In the field a drone of 22 kg rests in two upright plates joined by two side plates, and the stand must come apart without tools. One design should serve front and rear. Use the floor and the centreline as datum. The pod is 180 mm wide, with a rounded belly whose lowest point lies 478 mm up and whose sides turn upright 48 mm higher. A 5 mm foam liner goes between. The side plates are 9 mm thick and centred 212 mm out, and their straight lower edges reach the floor. Their hooks are 74 mm high, enter 26 mm above their seat and then drop, with the necks resting at 75 and 305 mm and this plate held in a gap 9.2 mm wide behind each hook. A 6 mm bolt on each side plate shoots into this plate 224.5 mm out and 390 mm up. The front plate carries up to 125 N, on uneven wet ground. 100 a year.

The load is small, so steadiness and weather decide. The plate is routed from 9 mm birch plywood and painted. It is 500 mm wide and 700 mm high, and an arch in the lower edge leaves two feet, each 70 mm wide, which sit better on uneven ground than one long edge. The side plates' lower edges spoil this as long as they reach the floor too, so they must end 20 mm higher.

The cradle follows the belly with 5 mm for the liner, then rises straight, so the pod lowers in from above and can't roll out.

Slots for the hooks are 10.4 mm wide and 96 mm high, and start at 75 and 305 mm, where the necks rest. 9 mm birch plywood may come 9.5 mm thick, and 0.1 mm of paint on each of the four faces that meet makes 9.9 mm, so in slots 9.4 mm wide the hooks could jam; these leave them 0.5 mm. Their corners have 4 mm reliefs, because a router can't cut them square. Reliefs of 7 mm would leave the neck a flat seat only 0.5 mm wide; these leave 4.8 mm. The gaps behind the hooks are tighter still: this plate's thickness needs the same 9.9 mm there and finds 9.2 mm, so the stand can jam until they are wider. The side plates' designer is asked to make them 10.4 mm wide too, also with 4 mm reliefs, so that the necks stay flat underneath. A 7 mm hole on each side takes the bolt, which keeps the hooks from lifting out.

Four triangular windows save mass and leave a cross of 24 mm braces, which keeps the plate stiff against leaning. Under the belly 63 mm of wood remains. Each upright has a further window.

CAD program (CadQuery, mm):

```python
"""Cradle plate, lying flat. x: from the centreline, y: up from the floor, z: through the thickness."""

import math
import cadquery as cq

PLAY = 0.7  # on each side of a hook in its slot, for thick plywood and paint
THICK = 9
RELIEF, INSET = 4, 0.33  # corner reliefs of the routed slots, small enough to leave a flat seat, and how far they are set in
POD_FRONT = 297
POD_END = -682
POD_HALF = 90
LEAN = 0.055  # draft at the centre seam
POD = [(POD_END, 57, 551, 620, 634, 700, 0.58, 0.58), (-650, 61, 544, 612, 634, 702, 0.58, 0.58), (-615, 67, 532, 599, 635, 704, 0.58, 0.59),
       (-552, 78, 506, 572, 637, 707, 0.6, 0.6), (-497, 86, 491, 548, 639, 709, 0.62, 0.61), (-440, POD_HALF, 482, 529, 641, 711, 0.65, 0.62),
       (-350, POD_HALF, 478, 526, 643, 711, 0.68, 0.66), (-290, POD_HALF, 478, 526, 645, 710, 0.68, 0.84), (-20, POD_HALF, 478, 526, 645, 710, 0.68, 0.84),
       (60, POD_HALF, 478, 526, 644, 716, 0.68, 0.66), (130, POD_HALF, 478, 526, 643, 717, 0.68, 0.62), (POD_FRONT, POD_HALF, 481, 528, 643, 717, 0.68, 0.62)]
STAND_Y, STAND_HALF, STAND_TOP, LINER = (-324, 93), 250, 700, 5
SIDE_X = 212
HOOKS_Z = (75, 305)
HOOK = (48, 26, 24)
BOLT_Z = 390
BOLT_OUT = 8
POST_SLOT, FOOT_ARCH, BRACE = (145, 192, 470, 648), (180, 64), 24
CROSS_WINDOW = (330, 260, 280)
SIDES = (-1, 1)


def between(rows, y):
    """The row at y, on curves that pass through the rows and never overshoot them; beyond the rows they run straight on."""
    steps = [b[0] - a[0] for a, b in zip(rows, rows[1:])]
    rates = [[(v - u) / h for u, v in zip(a, b)] for a, b, h in zip(rows, rows[1:], steps)]
    slopes = [rates[0], *([2 * p * q / (p + q) if p * q > 0 else 0 for p, q in zip(a, b)] for a, b in zip(rates, rates[1:])), rates[-1]]
    k = min(max(sum(r[0] <= y for r in rows) - 1, 0), len(steps) - 1)
    share, h = (y - rows[k][0]) / steps[k], steps[k]
    t = min(max(share, 0), 1)
    return [(1 + 2 * t) * (1 - t) ** 2 * a + t * (1 - t) ** 2 * h * p + t * t * (3 - 2 * t) * b + t * t * (t - 1) * h * q + (share - t) * (b - a)
            for a, b, p, q in zip(rows[k], rows[k + 1], slopes[k], slopes[k + 1])]


def station(rows, y, inset=0.0):
    """A section's sizes at y, inset from the outer skin."""
    row, aft, fore = between(rows, y), between(rows, y - 0.5), between(rows, y + 0.5)
    for i, way in ((1, -1), (2, 1), (5, -1)):
        row[i] += way * inset * math.hypot(1, fore[i] - aft[i])
    return row[1:]


def rounded(points, radius):
    return cq.Workplane("XY").polyline(points).close().extrude(THICK).edges("|Z").fillet(radius)


def mortise(width, height):
    """A slot that stands on y = 0, with its corners relieved."""
    reliefs = (
        cq.Workplane("XY")
        .rect(width - 2 * INSET * RELIEF, height - 2 * INSET * RELIEF, forConstruction=True)
        .vertices()
        .circle(RELIEF / 2)
        .extrude(THICK)
    )
    return cq.Workplane("XY").rect(width, height).extrude(THICK).union(reliefs).translate((0, height / 2, 0))


def window(half, foot, head, radius=14):
    return rounded([(-half, foot), (half, foot), (half, head), (-half, head)], radius)


def braced(width, height, level):
    """Four triangular windows that leave a cross between them."""
    windows = cq.Workplane("XY").rect(width, height).extrude(THICK)
    for side in SIDES:
        brace = cq.Workplane("XY").rect(2 * width, BRACE).extrude(THICK)
        windows = windows.cut(brace.rotate((0, 0, 0), (0, 0, 1), side * math.degrees(math.atan(height / width))))
    return windows.edges("|Z").fillet(10).translate((0, level, 0))


def cradle(grow):
    """The pod's belly, with upright sides."""
    w, belly, foot, _, _, below, _ = station(POD, STAND_Y[1], -grow)
    flank_y = foot - below * (foot - belly)
    seam_x, seam_y = below * w, belly + LEAN * below * w
    return (
        cq.Workplane("XY")
        .moveTo(w, STAND_TOP + 20)
        .lineTo(w, foot)
        .bezier([(w, flank_y), (seam_x, seam_y), (0, belly)], includeCurrent=True)
        .bezier([(-seam_x, seam_y), (-w, flank_y), (-w, foot)], includeCurrent=True)
        .lineTo(-w, STAND_TOP + 20)
        .close()
        .extrude(THICK)
    )


# A cradle plate, cut out for the pod and its liner
plate = (
    cq.Workplane("XY")
    .box(2 * STAND_HALF, STAND_TOP, THICK, centered=(True, False, False))
    .cut(cradle(LINER))
)
plate = plate.edges("|Z").edges(">Y").filter(lambda e: abs(e.Center().x) < STAND_HALF - 1).fillet(16)
plate = plate.edges("|Z").edges(">Y").filter(lambda e: abs(e.Center().x) > STAND_HALF - 1).fillet(14)

plate = plate.cut(braced(*CROSS_WINDOW)).cut(window(FOOT_ARCH[0], -30, FOOT_ARCH[1]))

inner, outer, foot, head = POST_SLOT
slot = mortise(THICK + 2 * PLAY, HOOK[0] + 2 * HOOK[1] - 4)
for side in SIDES:
    plate = plate.cut(rounded([(side * inner, foot), (side * outer, foot), (side * outer, head - 30), (side * (inner + 20), head), (side * inner, head)], 12))
    for z in HOOKS_Z:
        plate = plate.cut(slot.translate((side * SIDE_X, z, 0)))

bolts = (
    cq.Workplane("XY")
    .pushPoints([(side * (SIDE_X + THICK / 2 + BOLT_OUT), BOLT_Z) for side in SIDES])
    .circle(7 / 2)
    .extrude(THICK)
)

result = plate.cut(bolts)
```
